A reed switch outside an aluminium cylinder has to sense the piston, so a ring magnet must ride in front of it. Please design its carrier.

From the rod's shoulder backward: an M3 stud, 9.3 mm long, carries first your part and then a 5 mm long piston, which must finish flush with the stud's end. The shoulder's flat is 3.7 mm across. The magnet is a ring 7.5 x 5 x 2.5 mm, magnetised along its axis and brittle. Behind it comes a rubber washer 6.5 x 5 x 1 mm, to be squeezed by about a fifth. The bore is 8 mm.

The piston is screwed up to 0.25 N m, about 417 N. At the end of the stroke a rubber ring on the rod, 6.5 mm across, presses on your front face with up to 200 N. The twin cylinder has no magnet but uses the same part: 3,000 a year.

Steel would draw the magnet's field away from the switch, so the carrier is brass C360, turned from bar.

A flange 7.6 mm across and 1 mm thick backs the whole magnet and gives the rubber stop a flat face. It keeps 0.2 mm to the bore. Behind it, a 4.8 mm spigot centres magnet and washer.

The length is 1 + 2.5 + 0.8 = 4.3 mm. The piston then seats on the spigot's end, with the washer squeezed from 1 to 0.8 mm. The 417 N goes through brass, and the brittle magnet feels only the rubber. It also leaves exactly 5 mm of stud for the piston.

The hole is 3.1 mm and has no chamfer at the front. The shoulder bears only between 3.1 and 3.7 mm, about 3.2 mm², which gives 130 MPa. A chamfer there would remove the seat.

The part in CadQuery (millimetres):

```python
"""Magnet holder."""

import cadquery as cq

LEAD_IN = 0.3                               # chamfer where pieces go into one another
MAGNET_T = 2.5
PAD_T = 1
HOLDER_D, HOLDER_FLANGE, HOLDER_SPIGOT, HOLDER_HOLE = 7.6, 1, 4.8, 3.1
HOLDER_L = HOLDER_FLANGE + MAGNET_T + 0.8 * PAD_T       # the piston squeezes the pad by a fifth


# The end of the hole that bears on the rod's shoulder has no chamfer.
result = (
    cq.Workplane("XY")
    .circle(HOLDER_D / 2)
    .extrude(HOLDER_FLANGE)
    .faces("<Z")
    .chamfer(LEAD_IN)
    .faces(">Z")
    .workplane()
    .circle(HOLDER_SPIGOT / 2)
    .extrude(HOLDER_L - HOLDER_FLANGE)
    .faces(">Z")
    .workplane()
    .hole(HOLDER_HOLE)
    .faces(">Z")
    .chamfer(LEAD_IN)
)
```
